This part ties a shoulder reducer's fixed output to the cheek beside it. It passes 1,500 N m at peak. One per robot, 50 a year.

Datum: the joint's axis and the cheek's outer face, outward positive.
- Cheek: 182 mm bore; sixteen M6 threads on 196 mm; midway between two of them, a 6 mm dowel 98 mm above the axis; a 6 mm gauge-pin hole 98 mm below it.
- Reducer output: face at +37, 120 mm pilot, eight M10 threads on 92 mm, none on the vertical.
- Grease ports in that face, 46 mm above and below the axis; the gun's coupler is 16 mm across.
- The reducer's case turns: 148 mm diameter out to +29. Its screw heads, on a 162 mm circle, reach -7.
- A cover is held by two M4 standoffs, 10 mm long, at (±76, 15), ending at +60.

It runs in clean, dry air.

The cheek and the output face are 37 mm apart with a turning case between them, so the hub is a cup over the case. I turn it from C45, with the cheek's pilot and the reducer's pilot cut in one chucking so that they share an axis.

The cup is 176 mm outside and 156 mm inside, which leaves 4 mm round the case. In torsion its 10 mm wall sees only about 4 MPa. The pilot in the cheek is just 5 mm long, because the case's screw heads pass 2 mm beyond it.

The 208 mm flange is 10 mm thick. Each M6 has to hold 1,500 / 0.098 / 16 = 0.96 kN by friction. The end web is 13 mm thick at the eight M10 screws. Two 17 mm holes let the grease coupler through to the ports. The end face lies at +50, where the standoffs screw in. The dowel hole is reamed 0.03 mm over, so that dowel and pilot go in together.

The gauge-pin hole is drilled to 7 mm, which leaves the pin 0.5 mm all round. The pilot's 0.1 mm of play lets the hub swing about its dowel, which can set this hole and the cheek's 0.1 mm out of line; reamed to 6 mm like the cheek's, it could jam the pin. The cheek's own hole guides the pin.

The part in CadQuery (millimetres):

```python
"""J2 hub."""

import cadquery as cq

PIN_SLIP = 0.03  # at J2, the wrist, the flange and the camera mount, the hole that goes over a dowel is reamed this much over
PLAY = 0.1  # clearance of a pilot that is milled, or over 100 across
LEAD = 0.6  # lead-in chamfer
PITCH = {3: 0.5, 4: 0.7, 5: 0.8, 6: 1, 8: 1.25, 10: 1.5, 12: 1.75, 16: 2, 9.525: 1.5875}
TAP_DRILL = {3: 2.5, 4: 3.3, 5: 4.2, 6: 5, 8: 6.8, 10: 8.5, 12: 10.2, 9.525: 8}
CLEAR = {3: 3.4, 4: 4.5, 5: 5.5, 6: 6.6, 8: 9, 10: 11, 12: 14, 9.525: 10.5}

# cycloidal reducer with motor flange, 145 to 1, peak 1500 N m, rated 600 N m
R2_OUT_D, R2_OUT_Z = 120, 68
R2_OUT_BOLTS = (92, 8, 10)  # pitch circle, count, thread
GREASE_AT = (0, -R2_OUT_BOLTS[0] / 2)
DRAIN_AT = (0, R2_OUT_BOLTS[0] / 2)
COUPLER_HOLE = 17  # in the J2 hub, for a grease gun's coupler

JOURNAL2_SEAT, JOURNAL2_PILOT = 97, 182
JOURNAL2_FLANGE_D, JOURNAL2_FLANGE_T = 208, 10
JOURNAL2_BOLTS = (196, 16, 6)  # pitch circle, count, thread
J2_PIN, J2_ORIGIN = (0, JOURNAL2_BOLTS[0] / 2), (0, -JOURNAL2_BOLTS[0] / 2)
PIN_D = 6
HUB_TOP, HUB_D, HUB_BORE = 147, 176, 156
ROOT_Z = 66
PAD_PITCH = 30
SHOULDER_PADS = [(-76, 0), (76, 0)]

HUB_POSTS = [(x, y + PAD_PITCH / 2) for x, y in SHOULDER_PADS]
HUB_H, HUB_FACE = HUB_TOP - JOURNAL2_SEAT, ROOT_Z + R2_OUT_Z - JOURNAL2_SEAT
# (diameter, z), outside and inside
HUB_PROFILE = (
    [(JOURNAL2_PILOT - PLAY - 2 * LEAD, -5), (JOURNAL2_PILOT - PLAY, LEAD - 5), (JOURNAL2_PILOT - PLAY, 0), (JOURNAL2_FLANGE_D, 0),
     (JOURNAL2_FLANGE_D, JOURNAL2_FLANGE_T - LEAD), (JOURNAL2_FLANGE_D - 2 * LEAD, JOURNAL2_FLANGE_T), (HUB_D, JOURNAL2_FLANGE_T),
     (HUB_D, HUB_H - 2), (HUB_D - 4, HUB_H)],
    [(HUB_BORE + 2, -5), (HUB_BORE, -4), (HUB_BORE, HUB_FACE - 4), (R2_OUT_D + 2 * LEAD, HUB_FACE - 4), (R2_OUT_D, HUB_FACE - 4 + LEAD), (R2_OUT_D, HUB_FACE),
     (50, HUB_FACE), (50, HUB_H - 1), (52, HUB_H)])

part = (
    cq.Workplane("XZ")
    .polyline([(d / 2, z) for d, z in HUB_PROFILE[0] + HUB_PROFILE[1][::-1]])
    .close()
    .revolve(360, (0, 0, 0), (0, 1, 0))
)

part = (
    part
    # flange screws
    .copyWorkplane(cq.Workplane("XY", origin=(0, 0, JOURNAL2_FLANGE_T)))
    .polarArray(JOURNAL2_BOLTS[0] / 2, 180 / JOURNAL2_BOLTS[1], 360, JOURNAL2_BOLTS[1])
    .hole(CLEAR[JOURNAL2_BOLTS[2]], JOURNAL2_FLANGE_T + 1)
    # dowel
    .pushPoints([J2_PIN])
    .hole(PIN_D + PIN_SLIP, JOURNAL2_FLANGE_T + 1)
    # origin hole
    .pushPoints([J2_ORIGIN])
    .hole(PIN_D + 1, JOURNAL2_FLANGE_T + 1)  # the cheek's guides the pin
    # output bolts
    .copyWorkplane(cq.Workplane("XY", origin=(0, 0, HUB_H)))
    .polarArray(R2_OUT_BOLTS[0] / 2, 180 / R2_OUT_BOLTS[1], 360, R2_OUT_BOLTS[1])
    .hole(CLEAR[R2_OUT_BOLTS[2]])
    # ways to nipple and drain
    .pushPoints([GREASE_AT, DRAIN_AT])
    .hole(COUPLER_HOLE)
    # cover posts: a tapped hole's pilot runs three pitches deeper
    .pushPoints(HUB_POSTS)
    .hole(4, 10)
    .pushPoints(HUB_POSTS)
    .hole(TAP_DRILL[4], 10 + 3 * PITCH[4])
)

result = part
```
